Between the reducer and the motor of a robot's elbow joint we need a plate that closes the greased gear and carries the rotor's front bearing.

From the ledge in the housing that it stands on:
- the gear's fixed ring, 85 mm across, rises 3 mm and is the centre for everything; the heads of its twelve M4 screws, on 75 mm, reach 7 mm
- a rotating hub of 38 mm ends at 8 mm; its 33 mm neck goes on to the bearing
- the sealed ball bearing, 42 mm outside and 7 mm wide, lies from 10 to 17 mm
- the motor's case, with an 80 mm bore and a 99 mm flange, seats at 15 mm

Six M3 screws on 92 mm run through case and plate into the ledge, inside a 100.5 mm bore. A radial set screw in the hub, 5.5 mm up, is tightened with the plate in place, on the bench, before they go into the housing. The shaft turns at 3,000 rpm under 60 N of preload. Yearly need: 100.

Concentricity is the point here: gear, bearing and motor must share one axis at 3,000 rpm. A round part turned from 6061-T6 bar can have all these seats on one axis, and aluminium is stiff enough for a 60 N preload. The bearing's seat, the spigot and the outside are turned in one chucking. The skirt's bore opens the other way, so the part is then held by its outside in bored soft jaws and clocked true to 0.02 mm.

The skirt's bore is 85.02 mm and fits over the gear's fixed ring. The outside is 99 mm, so the wall is 7 mm and leaves 1.8 mm on either side of the 3.4 mm screw holes.

The roof begins 8.5 mm above the ledge, 0.5 mm clear of the hub. A 42.02 mm seat, 7 mm deep, takes the bearing. The lip under it has a 39 mm bore, so it holds only the outer race and clears the turning neck.

On top, an 80 mm spigot 2 mm high centres the motor's case. A radial 5 mm hole lets a key reach the hub's set screw, and is plugged afterwards to keep the grease in.

CAD program (CadQuery, mm):

```python
"""Elbow bearing plate. z = 0 is the housing's output face, so the ledge lies at z = 44.5."""

import cadquery as cq

CLEARANCE = {2.5: 2.9, 3: 3.4, 4: 4.5, 5: 5.5, 6: 6.6, 8: 9, 10: 11}  # ISO 273 medium
LEAD_IN = 0.5
FIT = 0.02  # play of a pilot, added to the bore
CUP_SEAT_T = 2.5
ROTOR_BEARING_W = 7
PLATE_LIP = 1.5
PLATE_SPIGOT = 2

bearing_od = 42
roller_z, roller_w = 0, 13
gear_od, gear_length, gear_hub = 85, 32, 5
plate_od = 99
screw_count, screw_m, screw_pcd, screw_start = 6, 3, 92, 30  # a circle of screws
motor_od = 80

roller_top = roller_z + roller_w
cup_z = roller_top + CUP_SEAT_T
spline_top = cup_z + gear_length
ledge = spline_top - 3
hub_top = spline_top + gear_hub
plate_top = hub_top + 0.5 + PLATE_LIP + ROTOR_BEARING_W


def chamfered(points):
    """A half section (diameter, z) as (radius, z); a third number breaks that corner."""
    corners, out = [cq.Vector(p[0] / 2, p[1], 0) for p in points], []
    for k, point in enumerate(points):
        ways = (corners[k - 1], corners[(k + 1) % len(points)]) if len(point) > 2 else ()
        out += [corners[k] + (other - corners[k]).normalized() * point[2] for other in ways] or [corners[k]]
    return [(p.x, p.y) for p in out]


KEY_HOLE = 5  # lets the key reach the wave generator's set screw; plugged afterwards, to keep the grease in

roof, face = hub_top + 0.5, plate_top - PLATE_SPIGOT
bearing_plate_section = [
    (gear_od + FIT, ledge, LEAD_IN),
    (plate_od, ledge, LEAD_IN),
    (plate_od, face, LEAD_IN),
    (motor_od, face),
    (motor_od, plate_top, LEAD_IN),
    (bearing_od + FIT, plate_top, LEAD_IN),
    (bearing_od + FIT, roof + PLATE_LIP),
    (bearing_od - 3, roof + PLATE_LIP),
    (bearing_od - 3, roof),
    (gear_od + FIT, roof),
]
hub_screw_z = spline_top + gear_hub / 2

result = (
    cq.Workplane("XZ")
    .polyline(chamfered(bearing_plate_section))
    .close()
    .revolve(360, (0, 0), (0, 1))
    .copyWorkplane(cq.Workplane("XY", origin=(0, 0, face)))
    .polarArray(screw_pcd / 2, screw_start, 360, screw_count)
    .hole(CLEARANCE[screw_m], plate_top - ledge)
    .copyWorkplane(cq.Workplane("YZ", origin=(plate_od / 2, 0, hub_screw_z)))
    .pushPoints([(0, 0)])
    .hole(KEY_HOLE, (plate_od - gear_od) / 2 + 1)
)
```
